Users bolt their grippers to the last link of a six-axis arm. Design that link. z = 0 is the end face of the reducer's output, z outward.
- Tool side: ISO 9409-1-40-4-M6, that is a 50 mm spigot, a 25 mm recess, four M6 on a 40 circle and a 6 mm pin hole on the same circle. Tool face at z = 20.
- Reducer output: 70 diameter, 8.5 long, with six M4 threads on a 61 circle, 30° off the pin hole.
- The reducer's fixed flange, 90 across, lies at z = −10.
- Carries 6 kg and up to 48 Nm of twist.
- Tools are changed often, in a dusty hall.
- 20 a year.

Nearly every face is round and must run true to one axis, so this is turned from bar. I choose C45 because the M6 threads see many tool changes and would wear in aluminium. It is blackened.

A skirt 8 long fits over the 70 mm output and centres the flange. It stops 2 mm short of the reducer's fixed flange and shields the gap from dust. The body is 88 across, just under the 90 behind it.

The six M4 heads sit 5 deep in the shoulder round the 50 mm spigot, so a tool can lie flat over them. With 4 kN each they hold 6 × 4,000 × 0.15 × 0.0305 = 110 Nm by friction, against 48.

The M6 threads are 10 deep and blind, and their drill points end 6.5 mm above the reducer. The 25 mm recess goes right through to the output's face.

The model, in FreeCAD:

```python
"""Tool flange. z runs outward from the wrist's centre, where J5 and J6 cross: the brief's z = 0 is z = 80 here."""

import math
import FreeCAD as App
import Part
from FreeCAD import Vector

PITCH = 1  # M6
CLEARANCE = 4.5  # M4
HEAD = 7  # M4, ISO 4762
LEAD_IN = 0.5
POINT = 118


def ring(pcd, count, start=0.0):
    turns = [math.radians(start + 360 * k / count) for k in range(count)]
    return [(pcd / 2 * math.cos(a), pcd / 2 * math.sin(a)) for a in turns]


WRIST_FRONT = 50
FLANGE_X = 100
FLANGE_SEAT = WRIST_FRONT + 30
FLANGE_BACK = FLANGE_SEAT - 8
FLANGE_FRONT = FLANGE_X - 6
OUTSIDE_R, BOSS_R = 88 / 2, 50 / 2  # ISO 9409-1-40-4-M6
SEAT_R, BORE_R = 70 / 2, 25 / 2
GRIP, SINK = 9, 5


def spun(points):
    """A body of revolution about z from (radius, z) points."""
    corners = [Vector(r, 0, z) for r, z in points]
    profile = Part.Face(Part.makePolygon(corners + corners[:1]))
    return profile.revolve(Vector(0, 0, 0), Vector(0, 0, 1), 360)


def hole_shape(d, full, pilot, deep):
    """A blind hole down from z = 0: sized to full, drilled to deep, with the drill's point below."""
    tip = pilot / 2 / math.tan(math.radians(POINT / 2))
    return spun([(0, 0), (d / 2, 0), (d / 2, -full), (pilot / 2, -full), (pilot / 2, -deep), (0, -deep - tip)])


flange = spun([
    (OUTSIDE_R - LEAD_IN, FLANGE_BACK),
    (OUTSIDE_R, FLANGE_BACK + LEAD_IN),
    (OUTSIDE_R, FLANGE_FRONT - LEAD_IN),
    (OUTSIDE_R - LEAD_IN, FLANGE_FRONT),
    (BOSS_R, FLANGE_FRONT),
    (BOSS_R, FLANGE_X - LEAD_IN),
    (BOSS_R - LEAD_IN, FLANGE_X),
    (BORE_R + LEAD_IN, FLANGE_X),
    (BORE_R, FLANGE_X - LEAD_IN),
    (BORE_R, FLANGE_SEAT + LEAD_IN),
    (BORE_R + LEAD_IN, FLANGE_SEAT),
    (SEAT_R, FLANGE_SEAT),
    (SEAT_R, FLANGE_BACK + LEAD_IN),
    (SEAT_R + LEAD_IN, FLANGE_BACK),
])

cuts = []

# Counterbored M4 screw holes
for x, y in ring(61, 6, 30):
    cuts.append(Part.makeCylinder((HEAD + 1) / 2, SINK, Vector(x, y, FLANGE_SEAT + GRIP)))
    cuts.append(Part.makeCylinder(CLEARANCE / 2, GRIP + SINK + 0.6, Vector(x, y, FLANGE_SEAT - 0.6)))

# M6 tool threads
tap = hole_shape(6, 10, 6 - PITCH, 10 + 2 * PITCH)
for x, y in ring(40, 4, 45):
    cuts.append(tap.translated(Vector(x, y, FLANGE_X)))

# Reamed dowel hole
cuts.append(hole_shape(6, 8, 5.8, 8.52).translated(Vector(20, 0, FLANGE_X)))

result = flange.cut(cuts)
Part.show(result)
```
